Please close the hollow underside of a towel shelf's arms. Each arm has a recess 43.4 × 212.4 mm with 2.7 mm corners. A ledge 1.2 mm wide runs round it, 1.0 mm inside the arm's lower face; the ribs between stop 0.2 mm short of the ledge's level.

Measured from the recess's centre, a post's flange sits 13.4 mm towards the arm's inner side and 52.5 mm towards the wall. It is 16 mm wide and 35 mm long, the long way along the arm, and comes down to 0.3 mm inside the arm's lower face. Its two screws must stay reachable with the cover on. The other arm is a mirror image.

The cover carries no load, but it sits in damp air and can be seen from below. Nothing may stand proud of the arm. Two per shelf, 40,000 a year.

With no load to carry, this is a flat plate: stainless 304 strip, 0.8 mm thick, blanked, brushed and coated on both faces. In a recess 1.0 mm deep it lies 0.2 mm under the arm's face, so its edge never stands proud.

The outline is 42.8 × 211.8 mm, which leaves 0.3 mm all round. A notch 35.6 mm long, open to the inner side, clears the flange by the same 0.3 mm and leaves both screws free. Its corners are rounded 1.5 mm, which suits the blanking die.

The plate has no bends and no countersinks. Turned over, it fits the mirrored arm, so one die makes all 40,000.

It rests dry on the ledge, which sets its height. The adhesive goes on the ribs, where the 0.2 mm step leaves room for the film away from the visible edge.

The part in CadQuery (millimetres):

```python
"""Cover. Flat, with a notch that leaves the post's flange and screws free; turned over, it fits the other arm."""

import cadquery as cq

WIDTH = 648
DEPTH = 248
CORE_R = 1.5
ARM_W = 48
END_WALL = 3
BAY_W, BAY_X = 41, -0.6  # bays between the ribs
LEDGE = 1.2  # round the bays, where the cover rests dry
POCKET_L = 32
POST_SPAN, POST_W, RAIL_Y = 588, 16, -87.5
FLANGE_L = 35
COVER_T = 0.8
PLAY = 0.3  # round the cover and the post's flange
ARM_X = (WIDTH - ARM_W) / 2
POST_X = (POST_SPAN - POST_W) / 2
POST_IN_ARM = POST_X - ARM_X
BAY_L = DEPTH - POCKET_L - 2 * END_WALL
BAY_Y = -(DEPTH + POCKET_L) / 2
RECESS_W, RECESS_L = BAY_W + 2 * LEDGE, BAY_L + 2 * LEDGE

notch_x = POST_IN_ARM + POST_W / 2 + PLAY - BAY_X
notch_y = RAIL_Y - BAY_Y

notch = (
    cq.Workplane("XY")
    .box(ARM_W, FLANGE_L + 2 * PLAY, 2 * COVER_T)
    .translate((notch_x - ARM_W / 2, notch_y, 0))
)

cover = (
    cq.Workplane("XY")
    .box(RECESS_W - 2 * PLAY, RECESS_L - 2 * PLAY, COVER_T)
    .edges("|Z")
    .fillet(CORE_R + LEDGE)
    .cut(notch)
    .edges("|Z")
    .edges(
        cq.selectors.BoxSelector(
            (-RECESS_W, notch_y - FLANGE_L, -COVER_T),
            (RECESS_W, notch_y + FLANGE_L, COVER_T),
        )
    )
    .fillet(CORE_R)
)

result = cover
```
